- Stiffens the joint between a spoke and the outer ring of a gripper frame, and leads a hose down past it.
- Datum: the frame's centre, with x along the spoke.
- Spoke: box section 120 mm wide, its underside flush with the ring's.
- Ring: 150 mm square box section; inner face at radius 2,250 mm.
- Side force at the joint: about 2 kN in the frame's plane, when the machine brakes.
- Hose: 26 mm outside, passing down at x = 2,070 mm, 155 mm to one side of the spoke. It sways as the fingers move.
- Hot rings hang below.
- Six a year.

Flush undersides let one flat plate lie beneath both members, so I use a laser-cut gusset of S355, 10 mm thick, instead of two corner pieces.

It widens from 260 mm at x = 1,790 mm to 620 mm at x = 2,270 mm. The narrow end leaves 70 mm each side of the spoke for the weld. The wide end overlaps the ring by 20 mm on the spoke's line and by about 41 mm at the corners, where the ring curves back. The side force therefore reaches the ring over 620 mm instead of the spoke's 120 mm.

The hose gets a hole of 52 mm, twice its diameter, so it can sway without being pinched. Left sharp from the laser, the hole's edges would chafe the hose where it leans on them, so both are ground to a radius of 3 mm before the plate is welded on. That widens the hole to 58 mm at the plate's faces, where 66 mm of plate remains between hole and spoke, and about 46 mm to the sloping edge.

CAD program (build123d, mm):

```python
"""Spoke plate."""

from build123d import *

SPOKE_PLATE = [(1790, -130), (2270, -310), (2270, 310), (1790, 130)]
SPOKE_PLATE_T = 10
HOSE_D, HOSE_DROP = 26, (2070, 155)
HOSE_EDGE_R = 3  # ground on both edges of the hole, against chafing
outline = SPOKE_PLATE
thick = SPOKE_PLATE_T
holes = [([HOSE_DROP], 2 * HOSE_D)]
windows = ()

with BuildPart() as part:
    with BuildSketch():
        if isinstance(outline, Sketch):
            add(outline)
        elif isinstance(outline, tuple):
            Rectangle(*outline)
        else:
            Polygon(*outline, align=None)
        for centres, d in holes:
            with Locations(*centres):
                Circle(d / 2, mode=Mode.SUBTRACT)
        for centres, length, width, radius in windows:
            with Locations(*centres):
                RectangleRounded(length, width, radius, mode=Mode.SUBTRACT)
    extrude(amount=thick, dir=(0, 0, 1))
    fillet(part.edges().filter_by(GeomType.CIRCLE), HOSE_EDGE_R)

result = part.part
```
